Design the main body of a flowmeter's float. Liquid flows up past its sharp edge, and its weight balances the lift. Heights are from that edge.

- The metering passage is laid out for a 74 mm edge with a flow coefficient that doesn't depend on surface finish. Its throat is 79 mm.
- Fixed rod: 15.88 mm. A bush at each end of the float runs on it: 18 mm outside, 11 mm long, plus a 24 mm flange 1 mm thick. The flanges' outer faces lie at -24 and +198 mm.
- A ring magnet, 45 x 25 x 40 mm, is centred at 144.5 mm.
- A cup, 60.3 mm outside, covers it from 94.3 to 197 mm. Its bore is 45.5 mm up to 164.7, then 25 mm.
- Cup and magnet weigh 1.67 kg. The whole float must weigh 4.4 kg.

It can hit its buffers with 3.3 kN. The liquid is corrosive, at up to 100 °C. 2,000 a year.

The body has to supply about 2.7 kg, so it is nearly solid 316, turned from bar.

At the edge a flat rim from 56 to 74 mm faces the flow, which makes the liquid break away at one sharp corner. A 3 mm straight land behind the corner protects it and gives a diameter to measure. Below, a 23 mm nose tapers to 36 mm.

Above the land the body is 60.3 mm, flush with the cup. At 94.3 mm it steps to a 45.4 mm spigot, 30 mm long, that centres the cup and carries the magnet. From there a 24.8 mm stem runs through magnet and cup to the top, at 197 mm.

The through bore is 17.5 mm, 0.8 mm clear of the rod all round, so only the bushes touch. They sit in 18 mm seats, 12 mm deep, at the extreme ends, where their small play tilts the float least. The upper seat is reamed after the cup has been welded on, because the weld is close by.

The model, in CadQuery:

```python
"""Float. z = 0 is the metering edge."""

import cadquery as cq

LENGTH = 514
RECESS_DEPTH = 19
BREAK = 0.5
SEAM_Z = 286
THROAT_L = 8
CONE_L = 77
CONE_DEPTH = 12
TRAVEL, SCALE_LIFT = 67, 65  # between the buffers, and to the end of the scale at 90 m3/h of water
FLOAT_EDGE_D, FLOAT_LAND, FLOAT_D, FLOAT_BORE, NOSE_D, NOSE_L = 74, 3, 60.3, 17.5, 36, 23
NOSE_ROOT_D = 56  # from here to the edge, a flat rim faces the flow
MAGNET, MAGNET_PLAY = (45, 25, 40), 0.2  # ring: outside, bore, length; and its bed of silicone
SPIGOT_D = 45.4
SPIGOT_L = 30
STEM_D = 24.8
BUSH_D = 18
BUSH_L = 12
BUSH_RIM = 1
BUFFER_L = 25
DIAL_Z = 382
CONE_Z = SEAM_Z - CONE_DEPTH - CONE_L
REST_Z = CONE_Z + THROAT_L  # the float's edge, with no flow
UPPER_GUIDE_Z = LENGTH - RECESS_DEPTH
UPPER_STOP = UPPER_GUIDE_Z - BUFFER_L
FLOAT_TOP = UPPER_STOP - TRAVEL - BUSH_RIM - REST_Z
MAGNET_Z = DIAL_Z - SCALE_LIFT / 2 - MAGNET[2] / 2 - REST_Z  # the magnet's underside; its middle is level with the dial's centre at half the scale
CAP_Z = MAGNET_Z - MAGNET_PLAY - SPIGOT_L

body = (
    cq.Workplane("XZ")
    .polyline([
        (0, -NOSE_L), (NOSE_D / 2, -NOSE_L), (NOSE_ROOT_D / 2, 0), (FLOAT_EDGE_D / 2, 0), (FLOAT_EDGE_D / 2, FLOAT_LAND),
        (FLOAT_D / 2, FLOAT_LAND), (FLOAT_D / 2, CAP_Z), (SPIGOT_D / 2, CAP_Z),
        (SPIGOT_D / 2, CAP_Z + SPIGOT_L - BREAK), (SPIGOT_D / 2 - BREAK, CAP_Z + SPIGOT_L),
        (STEM_D / 2, CAP_Z + SPIGOT_L), (STEM_D / 2, FLOAT_TOP), (0, FLOAT_TOP),
    ])
    .close()
    .revolve(360, (0, 0, 0), (0, 1, 0))
    .faces("<Z").workplane().cboreHole(FLOAT_BORE, BUSH_D, BUSH_L)
    .faces(">Z").workplane().circle(BUSH_D / 2).cutBlind(-BUSH_L)
)

result = body
```
